Between a NEMA 17 stepper and the side of a drive block goes a mounting part, which must bring the motor onto the pulley's axis. Everything is measured from that axis and from the block's side.

The block has a 28 mm bore, free for at least 3 mm of depth, and four M4 threads, 7.8 mm deep, at (-8, -16), (16, -8), (8, 16) and (-16, 8). The motor has a 22 x 2 mm pilot, and four M3 threads 4.5 mm deep on a 31 mm square. Its M3 x 10 bolts come from inside the block, through 6 mm holes. Its 5 mm shaft is 24 mm long; the pulley's end lies 8.7 mm inside the block's side and needs at least 7 mm of shaft. The motor weighs 360 g, overhangs by 48 mm and gives 0.59 Nm. We build 400 a year.

The shaft decides the thickness: 24 less 8.7 and 7 leaves at most 8.3 mm. The plate is 7.8 mm thick, which gives the pulley 7.5 mm of shaft.

Centring comes from two round fits. A 27.95 mm spigot, 2 mm high, enters the block's bore, and a 22.05 mm bore takes the motor's pilot. Both are cut in one holding with the face between them, so they share an axis. The material is 6061-T6, milled and anodised.

The M4 screws must lie below the motor's face. Their 8 mm counterbores are 4.4 mm deep and leave 3.4 mm under the heads. The M3 bolts come from the other side. Their heads sink 1.8 mm into the plate, so the grip is 6 mm and 4 mm go into the motor. The outline is the motor's own, 42.3 mm square with bevelled corners.

The part in build123d (millimetres):

```python
"""Motor plate. Its spigot centres it in the block's bearing bore; the other side is a NEMA 17 face."""

from build123d import *

CLEAR = {3: 3.4, 4: 4.5, 6: 6.6}
HEAD_ROOM = 6  # for an M3 cap screw's head
LEAD_IN = 0.4
SIDE_SCREWS = [(-8, -16), (16, -8), (8, 16), (-16, 8)]
MOTOR_PLATE_T, SPIGOT_H, MOTOR_PLATE_CBORE = 7.8, 2, (8, 4.4)
BIG_BEARING = (12, 28, 8)
MOTOR_W = 42.3
MOTOR_HOLES = 31
PILOT_D = 22
MOTOR_GRIP = 6
CAP_BEVEL = 3.5
DOWN = (Align.CENTER, Align.CENTER, Align.MAX)
UP = (Align.CENTER, Align.CENTER, Align.MIN)


def bore(d, depth, lead_in=0):
    Cylinder(d / 2, depth, align=DOWN, mode=Mode.SUBTRACT)
    if lead_in:
        Cone(d / 2, d / 2 + lead_in, lead_in, align=DOWN, mode=Mode.SUBTRACT)


def grid(dx, dy, x=0, y=0):
    return [(x + i * dx / 2, y + j * dy / 2) for i, j in ((-1, -1), (1, -1), (1, 1), (-1, 1))]


def mirrored(half):
    """A closed outline from its half at positive first coordinates."""
    return half + [(-p[0], *p[1:]) for p in reversed(half)]


def outline(corners, plane=Plane.XY):
    """A sketch through corners (u, v) or (u, v, radius)."""
    with BuildSketch(plane) as sketch:
        area = sum(a[0] * b[1] - a[1] * b[0] for a, b in zip(corners, corners[1:] + corners[:1]))
        Polygon(*[c[:2] for c in corners[::1 if area > 0 else -1]], align=None)
        for u, v, radius in (c for c in corners if len(c) > 2):
            fillet(sketch.vertices().sort_by_distance((u, v, 0))[0], radius)
    return sketch.sketch


def bevelled_square(width, bevel):
    h = width / 2
    return mirrored([(h - bevel, -h), (h, bevel - h), (h, h - bevel), (h - bevel, h)])


PILOT_BORE = PILOT_D + 0.05


def motor_bolt_hole():
    """A clearance hole up from the seat of a bolt's head, and the room for that head."""
    Cylinder(CLEAR[3] / 2, MOTOR_GRIP, align=UP, mode=Mode.SUBTRACT)
    bore(HEAD_ROOM, MOTOR_GRIP)


SPIGOT_D = BIG_BEARING[1] - 0.05

with BuildPart() as plate:
    Cylinder(SPIGOT_D / 2, SPIGOT_H, align=DOWN)
    chamfer(plate.edges().sort_by(Axis.Z)[0], LEAD_IN)
    extrude(outline(bevelled_square(MOTOR_W, CAP_BEVEL)), MOTOR_PLATE_T)
    with Locations((0, 0, MOTOR_PLATE_T)):
        bore(PILOT_BORE, MOTOR_PLATE_T + SPIGOT_H, LEAD_IN)
        with Locations(*SIDE_SCREWS):
            bore(*MOTOR_PLATE_CBORE)
            bore(CLEAR[4], MOTOR_PLATE_T)
    with Locations(*[(x, y, MOTOR_PLATE_T - MOTOR_GRIP) for x, y in grid(MOTOR_HOLES, MOTOR_HOLES)]):
        motor_bolt_hole()

result = plate.part
```
